Please design the housing base of a plug-in server fan, 200,000 a year. Datum: fan axis, outlet outer face z = 0, plug side +y.

- Fan: 60 x 60, underside at z = 2.2, on rubber pads 6.3 across at (25, -25), (25, 25) and (-25, 25). Pads are 1.2 thick when squeezed, with 2.4 holes 4.3 deep. The fan's lower edge has notches 3.7 wide, 0.5 deep and 4 high at x = -10 and 10 (front) and 11.5 (rear).
- Cover: outline x -32 to 30, y ±33, meeting you at z = 39.5. Its windows start at z = 41: 6.5 wide at x = -19.5 and 17.5 (front), 4.5 wide at -26 and 24 (rear). Under each window a loop, 1 wider on either side and 1.2 thick, hangs 2 below the seam; so does an apron 18 wide at x = 18 (rear). A lamp takes the corner at (-25, -25), and its two 1.2 leads pass between fan and plug wall to the plug.
- Plug at x = 23, z = 20 in the +y wall: shank 7.4 x 14, one corner cut 2 x 2.8. It must float 0.5 and go in from +x.
- Bay, on the -x side: a notch edge at y = -22.5, and a rail 3.8 wide at z = 12 reaching 20 in from the plug end.

One hand releases it from the -y face with 10 N at most. An unreleased 25 N tug must hold. Fingers of 12 mm stay out of the outlet. Air is 40 °C, plastic V-0.

Latch, grip, hooks and plug holder can all be one moulding, which saves pieces at this volume. I choose PC-ABS V0 because the latch and hooks must bend. Slides form the panel, latch side and plug wall.

The latch is a strip of the -x wall, about 1.5 mm thick. Two slots free it and end in 7 mm eyes, which spread the bend at its root and leave a 15 mm neck. It carries a finger ring and a catch 2 mm proud, ramped at 30° one way and square the other. Under 25 N the neck sees about 9 MPa. A thumb scallop faces the ring.

The +x side stays open, so the plug slides in between two jaws, whose barbs overlap it by 1 mm. A tooth fills its cut corner and refuses it upside down.

Four hooks have 0.9 mm barbs, and the rear two are cut free so that they can bend. The keyway flares to 6 mm at its mouth to find the rail. The outlet bars leave gaps of 8 mm at most.

The model, in FreeCAD:

```python
"""Carrier."""

import math

import FreeCAD as App
import Part
from FreeCAD import Vector

LEFT, RIGHT, DEPTH, CORNER_R = -32, 30, 66, 1
WIDTH, MIDDLE = RIGHT - LEFT, (LEFT + RIGHT) / 2
DRAFT, INSIDE_R = 0.6, 0.3
DISC_D, RING_DS, BAR, BAR_R = 14.5, (31, 50), 1.5, 0.6
MOUTH_D, MOUTH_W, MOUTH_L = 66, 56.6, 58.5
LEAD_IN, SEAM, SEAM_GAP = 1, 39.5, 0.3  # the gap lets the barbs snap home
FRONT_SNAPS, FRONT_SNAP_W = (MIDDLE - 18.5, MIDDLE + 18.5), 6.5
REAR_SNAPS, REAR_SNAP_W, HOOK_FREE, HOOK_R = (MIDDLE - 25, MIDDLE + 25), 4.5, (8, 5.5), 1.2  # the right hook stands on a wall that gives
LOOP_H, LOOP_SIDE, LOOP_PLAY, WINDOW_Z, WINDOW_H = 2, 1, 0.4, 1.5, 4.5
BARB, BARB_LAND, SNAP_PLAY, HOOK_PLAY = 0.8, 1.5, 0.1, 0.25
APRON_X = 18
APRON_W = 18
PAD_D, PAD_T, SQUEEZE, PAD_SINK, PEG_D, PEG_H = 6.3, 1.5, 0.3, 0.5, 2.5, 2.5
SKIRT = 1.2
BOSS_D = 7
FLOOR, ROOM, PASS_W, PASS_T = 1.5, 60.6, 14, 0.9  # the lamp's leads pass behind the duct
KEYWAY_Z, KEYWAY_W, KEYWAY_L, KEYWAY_DEPTH = 12, 4, 21, 2.8
BACKS, BACK_W, BACK_T, BACK_PLAY = [(-10, -1), (10, -1), (11.5, 1)], 2.2, 1, 0.3  # x and side of the ribs that back the walls
GRIP_Z, RING_X, RING_R, FINGER_R = 20, -31, 11.75, 8
CRESCENT_X, CRESCENT_R, SCALLOP_X, SCALLOP_R, HORN_R = -27, 14.5, 31.5, 13.5, 2.5
TABS, TAB_W, TAB_H, TAB_OUT = (MIDDLE - 21.5, MIDDLE + 21.5), 9.5, 1.5, 1
CATCH_Y, CATCH_W, CATCH_OUT, CATCH_LAND, CATCH_RAMP = -22.5, 6, 2, 1, 30
ARM_ROOT = -11.5
ARM_EYE = 7
JAW, JAW_SLIT, JAW_L, JAW_BARB, JAW_LAND = 1.2, 1.2, 16, 1, 0.8
FAN = 60
FAN_H = 38
HOLE_PITCH = 50
PLUG_X = 23
PLUG_W = 7.4
FLOAT = 0.5
SHANK_H, CORNER_W, CORNER_H = 14, 2, 2.8  # one corner of the shank is cut away as a key
SNAPS = [(x, -1, FRONT_SNAP_W) for x in FRONT_SNAPS] + [(x, 1, REAR_SNAP_W) for x in REAR_SNAPS]
BOSSES = [(HOLE_PITCH / 2, -HOLE_PITCH / 2), (-HOLE_PITCH / 2, HOLE_PITCH / 2)]
POST_AT = (HOLE_PITCH / 2, HOLE_PITCH / 2)
MOUNTS = [*BOSSES, POST_AT]  # the lamp takes the fourth corner


def prism(points, direction):
    """A closed polygon drawn out along a vector."""
    return Part.Face(Part.makePolygon(points + points[:1])).extrude(direction)


def rectangle(x, y, z, width, length):
    """A flat rectangular outline, centred on x and y."""
    w, l = width / 2, length / 2
    corners = [(-w, -l), (w, -l), (w, l), (-w, l), (-w, -l)]
    return Part.makePolygon([Vector(x + u, y + v, z) for u, v in corners])


def wall_box(side, x, z, width, height, depth):
    """A block centred on x and z that reaches inwards from the front (side -1) or rear (1) face."""
    y = DEPTH / 2 - depth if side > 0 else -DEPTH / 2
    return Part.makeBox(width, depth, height, Vector(x - width / 2, y, z - height / 2))


def wall_slot(side, x, z, length, width, depth):
    """A block like wall_box, with round ends."""
    y, r = side * DEPTH / 2, width / 2
    left, right = x - length / 2 + r, x + length / 2 - r
    a, b = Vector(left, y, z - r), Vector(right, y, z - r)
    c, d = Vector(right, y, z + r), Vector(left, y, z + r)
    curves = [
        Part.LineSegment(a, b),
        Part.Arc(b, Vector(right + r, y, z), c),
        Part.LineSegment(c, d),
        Part.Arc(d, Vector(left - r, y, z), a),
    ]
    wire = Part.Wire([curve.toShape() for curve in curves])
    return Part.Face(wire).extrude(Vector(0, -side * depth, 0))


def drafted(wires, height, taper):
    """Flat outlines drawn out along z, narrowing with a positive taper and widening with a negative one."""
    inset = abs(height) * math.tan(math.radians(taper))
    solids = []
    for wire in wires:
        end = wire.makeOffset2D(-inset, join=2).Wires[0]
        end.translate(Vector(0, 0, height))
        solids.append(Part.makeLoft([wire, end], True))
    return solids


def grille_openings():
    """The outlines of the openings between the grille's bars."""
    inner, outer = RING_DS
    axis = Vector(0, 0, 1)
    length = MOUTH_D + BAR
    bar = Part.makeBox(length, BAR, FLOOR, Vector(-length / 2, -BAR / 2, 0))
    straight = [bar.rotated(Vector(), axis, angle) for angle in (0, 90)]
    diagonal = [bar.rotated(Vector(), axis, angle) for angle in (45, 135)]
    boss = Part.makeCylinder(BOSS_D / 2 + 0.5, FLOOR, Vector(HOLE_PITCH / math.sqrt(2), 0, 0))
    bosses = [boss.rotated(Vector(), axis, angle) for angle in (45, 135, 225, 315)]

    mouth = Part.makeCylinder(MOUTH_D / 2, FLOOR).common(
        Part.makeBox(MOUTH_W, MOUTH_L, FLOOR, Vector(-MOUTH_W / 2, -MOUTH_L / 2, 0))
    )
    rim = mouth.cut(Part.makeCylinder((outer + BAR) / 2, FLOOR)).cut(diagonal).cut(straight).cut(bosses)
    ring = Part.makeCylinder((outer - BAR) / 2, FLOOR).cut(Part.makeCylinder((inner + BAR) / 2, FLOOR))
    ring = ring.cut(diagonal).cut(straight)
    core = Part.makeCylinder((inner - BAR) / 2, FLOOR).cut(Part.makeCylinder(DISC_D / 2, FLOOR))
    core = core.cut(straight)

    wires = []
    for piece in rim.Solids + ring.Solids + core.Solids:
        corners = [
            e for e in piece.Edges
            if e.BoundBox.ZLength > FLOOR / 2
            and math.hypot(e.CenterOfMass.x, e.CenterOfMass.y) < outer / 2 + BAR
        ]
        piece = piece.makeFillet(BAR_R, corners)
        top = max(piece.Faces, key=lambda f: f.CenterOfMass.z)
        wires.append(top.OuterWire)
    return wires


def carrier_room():
    """The drafted room for the fan, open to the right."""
    outline = rectangle(ROOM / 2, 0, FLOOR, 2 * ROOM, ROOM)
    lead_pass = rectangle(0, (ROOM / 2 + PASS_T) / 2, FLOOR, PASS_W, ROOM / 2 + PASS_T)
    room = drafted([outline], 2 * FAN_H, -DRAFT)[0]
    room = room.makeFillet(INSIDE_R, [e for e in room.Edges if e.BoundBox.ZMax < FLOOR + 1])
    return room.fuse(drafted([lead_pass], 2 * FAN_H, -DRAFT)[0])


pocket = SKIRT + SNAP_PLAY
reach = DEPTH / 2 - FAN / 2

# The end that enters the bay is bevelled
carrier = Part.makeBox(WIDTH, DEPTH, SEAM - SEAM_GAP, Vector(LEFT, -DEPTH / 2, 0))
carrier = carrier.makeFillet(
    CORNER_R,
    [e for e in carrier.Edges if e.CenterOfMass.y < 0 and e.BoundBox.ZLength > SEAM / 2],
)
carrier = carrier.makeChamfer(
    LEAD_IN,
    [e for e in carrier.Edges if e.BoundBox.YMin > DEPTH / 2 - 0.1 and e.CenterOfMass.z < SEAM - 1],
)
carrier = carrier.cut(
    wall_box(1, APRON_X, SEAM, APRON_W + 2 * LOOP_PLAY, 2 * (LOOP_H + LOOP_PLAY), pocket)
)

# Hooks: a pocket for the cover's loop, a stem and a ramped barb; the rear ones are cut free, so that they can bend
for x, side, width in SNAPS:
    root, depth, radius = (HOOK_FREE[REAR_SNAPS.index(x)], reach, HOOK_R) if side > 0 else (LOOP_H + LOOP_PLAY, pocket, INSIDE_R)
    space = wall_box(side, x, SEAM, width + 2 * (LOOP_SIDE + LOOP_PLAY), 2 * root, depth)
    space = space.makeFillet(radius, [e for e in space.Edges if e.BoundBox.YLength > depth / 2])
    carrier = carrier.cut(space)
    low, high, y = SEAM + WINDOW_Z, SEAM + WINDOW_Z + WINDOW_H, DEPTH / 2 - pocket
    foot, tip = SEAM - root, y + SNAP_PLAY + BARB
    hook = [(ROOM / 2, foot), (y + INSIDE_R, foot), (y, foot + INSIDE_R), (y, low), (tip, low), (tip, low + BARB_LAND), (y - SNAP_PLAY, high), (ROOM / 2, high)]
    half = width / 2 - HOOK_PLAY
    carrier = carrier.fuse(
        prism([Vector(x - half, side * u, v) for u, v in hook], Vector(2 * half, 0, 0))
    )
carrier = carrier.cut(carrier_room())

# Ribs stop panel and plug wall on the fan's upper flange under a push, so that the hooks stay in their windows
ribs = [
    rectangle(x, side * (FAN / 2 + BACK_PLAY + BACK_T / 2), SEAM - SEAM_GAP, BACK_W, BACK_T)
    for x, side in BACKS
]
carrier = carrier.fuse(drafted(ribs, FLOOR / 2 + SEAM_GAP - SEAM, -DRAFT))

# Outlet grille, and seats and pegs for the isolators
carrier = carrier.cut(drafted(grille_openings(), -FLOOR, 2))
peg_l = PAD_T - SQUEEZE + PEG_H
peg_tip = PEG_D / 2 - peg_l * math.tan(math.radians(1))
for x, y in MOUNTS:
    seat = Vector(x, y, FLOOR - PAD_SINK)
    carrier = carrier.cut(Part.makeCylinder(PAD_D / 2 + SQUEEZE, PAD_SINK, seat))
    carrier = carrier.fuse(Part.makeCone(PEG_D / 2, peg_tip, peg_l, seat))

# Grip panel: crescent, finger ring and thumb scallop
crescent = wall_slot(-1, CRESCENT_X - CRESCENT_R, GRIP_Z, 4 * CRESCENT_R, 2 * CRESCENT_R, reach).cut(
    wall_slot(-1, RING_X - RING_R, GRIP_Z, 4 * RING_R, 2 * RING_R, reach)
)
finger = wall_slot(-1, RING_X - FINGER_R, GRIP_Z, 4 * FINGER_R, 2 * FINGER_R, reach).common(
    wall_box(-1, (WIDTH - ROOM) / 2, GRIP_Z, WIDTH, SEAM, reach)
)

horn_x = RIGHT - HORN_R
turn = math.acos((SCALLOP_X - horn_x) / (SCALLOP_R + HORN_R))
rise = (SCALLOP_R + HORN_R) * math.sin(turn)
front = -DEPTH / 2
lower, upper = [
    [
        Vector(horn_x + HORN_R * math.cos(a), front, GRIP_Z + s * (rise - HORN_R * math.sin(a)))
        for a in (0, turn / 2, turn)
    ]
    for s in (-1, 1)
]
outside = [Vector(RIGHT + 2, front, GRIP_Z + s * rise) for s in (-1, 1)]
scallop = Part.Wire([
    curve.toShape()
    for curve in (
        Part.LineSegment(outside[0], lower[0]),
        Part.Arc(*lower),
        Part.Arc(lower[2], Vector(SCALLOP_X - SCALLOP_R, front, GRIP_Z), upper[2]),
        Part.Arc(*upper[::-1]),
        Part.LineSegment(upper[0], outside[1]),
        Part.LineSegment(outside[1], outside[0]),
    )
])
carrier = carrier.cut(crescent).cut(finger).cut(Part.Face(scallop).extrude(Vector(0, reach, 0)))

inset = TAB_OUT * math.tan(math.radians(5))
for x in TABS:
    left, right = x - TAB_W / 2, x + TAB_W / 2
    carrier = carrier.fuse(
        Part.makeWedge(
            left + inset, front - TAB_OUT, inset, 0, left,
            right - inset, front, TAB_H - inset, TAB_H, right,
        )
    )

# Two slots free the latch arm, which carries the catch; they end in round eyes that spread the bend at its root
eye_r = ARM_EYE / 2
eye_y = ARM_ROOT - eye_r
eye_z = CRESCENT_R - eye_r
neck_y = eye_y - math.sqrt(eye_r**2 - (RING_R - eye_z) ** 2)
for s in (-1, 1):
    a, b, c, d, e = [
        Vector(LEFT, y, GRIP_Z + s * z)
        for y, z in [
            (-DEPTH, CRESCENT_R),
            (eye_y, CRESCENT_R),
            (ARM_ROOT, eye_z),
            (neck_y, RING_R),
            (-DEPTH, RING_R),
        ]
    ]
    slot = Part.Wire([
        curve.toShape()
        for curve in (
            Part.LineSegment(a, b),
            Part.Arc(b, c, d),
            Part.LineSegment(d, e),
            Part.LineSegment(e, a),
        )
    ])
    carrier = carrier.cut(Part.Face(slot).extrude(Vector(-LEFT - ROOM / 2, 0, 0)))
catch = [(0, 0), (0, CATCH_LAND + CATCH_OUT / math.tan(math.radians(CATCH_RAMP))), (-CATCH_OUT, CATCH_LAND), (-CATCH_OUT, 0)]
carrier = carrier.fuse(
    prism(
        [Vector(LEFT + u, CATCH_Y + v, GRIP_Z - CATCH_W / 2) for u, v in catch],
        Vector(0, 0, CATCH_W),
    )
)

# A flared keyway takes the bay's rail before the guide pins enter; turned round, the module stands on the rail
half = KEYWAY_W / 2
outline = [(-KEYWAY_L, half), (-3 * LEAD_IN, half), (0, half + LEAD_IN)]
outline = [(u, -v) for u, v in outline] + outline[::-1]
carrier = carrier.cut(
    prism(
        [Vector(LEFT, DEPTH / 2 + u, KEYWAY_Z + v) for u, v in outline],
        Vector(KEYWAY_DEPTH, 0, 0),
    )
)

# The plug slides in from the right between two barbed jaws, and floats there; a tooth keeps it out upside down
end, half = PLUG_W / 2 + FLOAT, SHANK_H / 2 + FLOAT
mouth, edge = SHANK_H / 2 - JAW_BARB, RIGHT - PLUG_X
outline = [(-end, half), (end, half), (end, mouth), (end + JAW_LAND, mouth), (edge, half)]
outline = [(u, -v) for u, v in outline] + outline[::-1]
plug = prism(
    [Vector(PLUG_X + u, DEPTH / 2, GRIP_Z + v) for u, v in outline],
    Vector(0, -reach, 0),
).cut(
    wall_box(1, PLUG_X - end + CORNER_W / 2, GRIP_Z + half - CORNER_H / 2, CORNER_W, CORNER_H, reach)
)
carrier = carrier.cut(plug)
for s in (-1, 1):
    outer_slit = wall_slot(1, RIGHT, GRIP_Z + s * (half + JAW + JAW_SLIT / 2), 2 * JAW_L, JAW_SLIT, reach)
    inner_slit = wall_slot(
        1, RIGHT - JAW_L + (JAW_L - edge) / 2, GRIP_Z + s * (half - JAW_SLIT / 2), JAW_L - edge, JAW_SLIT, reach
    )
    carrier = carrier.cut(outer_slit).cut(inner_slit)

result = carrier.removeSplitter()
Part.show(result)
```
